- Carries a servo's torque into the crank that swings a robot's thigh by a push rod.
- Datum: 4.8 mm inside the outer end of the servo's spline; distances run outward.
- Spline: 15 teeth, 7.6 mm over the tips and 6.8 at the roots, from -0.2 to 4.8 mm. An M3 thread runs 9 mm deep into its end. The 8 mm shaft under the spline ends at -0.2 mm, the case at -0.5 mm.
- Crank: 3 mm thick, from 1.5 to 4.5 mm, with a hole of 11.2 mm on the axis. On a circle of 17 mm it has four M2.5 threads and, midway between two pairs of them, two opposite holes of 2 mm for pins.
- Load: 3.2 N m at stall, with 173 N on a ball 8.5 mm out and 37 mm from the axis.
- 20 a year.

The torque leaves through two pins: 3.2 / (2 × 0.0085) = 188 N each. The crank has play on the hub, so the pins also share the rod's 173 N; that adds at most 87 N to a pin, 275 N in all. In a 3 mm disc that is 275 / (2 × 3) = 46 MPa of bearing pressure, so 6061-T6 will do. The screws sit in clearance holes and only clamp.

The part is turned from bar: a hub of 11 mm, 4.5 long, that passes through the crank, and a disc of 26 mm on top. The socket is broached. It has a lead-in at its mouth and, at its end, a groove 0.8 mm wide where the broach runs out. That leaves 3.4 mm of full teeth: 3.2 N m at a mean radius of 3.6 mm, over 15 × 0.4 × 3.4 = 20 mm², presses them with 44 MPa. A web of 1.5 mm seats on the spline's end, and the centre screw pulls it down against the rod's tilting pull. The screw's head sits in a recess of 7.5 mm.

The part in OpenSCAD (millimetres):

```openscad
/* Hip horn. z runs outward along the servo's axis; the brief's datum lies at z = 47.5. */

$fn = 96;
eps = 0.01;

// clearance holes
FREE_M25 = 2.9;
FREE_M3 = 3.4;
EDGE = 0.3;
PIN_D = 2;
SPLINE_D = 7.6;
SPLINE_ROOT = 6.8;
SPLINE_TEETH = 15;
SPLINE_FOOT = 47.5;
SPLINE_TOP = 52.3;
SPLINE_PLAY = 0.03;
HORN_D = 26;
HORN_T = 3;
HUB_D = 11;
HORN_CIRCLE = 17;
HORN_WEB = 1.5;
HORN_BORE = 7.5;
SPLINE_MOUTH = 8;  // the socket's lead-in
RELIEF_D = 8.5;    // the groove that the broach runs out in
RELIEF_W = 0.8;
SCREW_SEAT = SPLINE_TOP + HORN_WEB;
HORN_DIAGONAL = [45:90:315];
HORN_PINS = [0, 180];  // in the legs two spring pins carry the torque from each horn to its yoke or crank
CRANK_HUB = 4.5;  // a crank lies under its horn's disc
CRANK_FACE = SPLINE_FOOT + CRANK_HUB;


// Holes through the disc, at angles on the horn's circle.
module bore(angles, d, under) {
    for (a = angles)
        rotate([0, 0, a])
            translate([HORN_CIRCLE / 2, 0, under - eps])
                cylinder(d = d, h = HORN_T + 2 * eps);
}


// The corners of a servo's spline.
function teeth(d, root, count) = [
    for (k = [0 : 2 * count - 1])
        let (r = (k % 2 == 1 ? root : d) / 2, a = 180 * k / count)
            [r * cos(a), r * sin(a)]
];


module spline(corners, z0, z1) {
    translate([0, 0, z0])
        linear_extrude(height = z1 - z0)
            polygon(corners);
}


SPLINE_SOCKET = teeth(SPLINE_D + SPLINE_PLAY, SPLINE_ROOT + SPLINE_PLAY, SPLINE_TEETH);


// A splined hub, and a disc whose underside lies at z = under.
module horn_blank(under) {
    hub = HUB_D / 2;
    disc = HORN_D / 2;
    face = under + HORN_T;
    root = SPLINE_ROOT / 2;
    c = EDGE;

    difference() {
        rotate_extrude()
            polygon([
                [root, SPLINE_FOOT + SPLINE_MOUTH / 2 - root],
                [SPLINE_MOUTH / 2, SPLINE_FOOT],
                [hub - c, SPLINE_FOOT],
                [hub, SPLINE_FOOT + c],
                [hub, under],
                [disc, under],
                [disc, face - c],
                [disc - c, face],
                [HORN_BORE / 2, face],
                [HORN_BORE / 2, SCREW_SEAT],
                [FREE_M3 / 2, SCREW_SEAT],
                [FREE_M3 / 2, SPLINE_TOP],
                [RELIEF_D / 2, SPLINE_TOP],
                [RELIEF_D / 2, SPLINE_TOP - RELIEF_W],
                [root, SPLINE_TOP - RELIEF_W]
            ]);
        spline(SPLINE_SOCKET, SPLINE_FOOT - eps, SPLINE_TOP - RELIEF_W / 2);
    }
}


difference() {
    horn_blank(CRANK_FACE);
    bore(HORN_DIAGONAL, FREE_M25, CRANK_FACE);
    bore(HORN_PINS, PIN_D, CRANK_FACE);
}
```
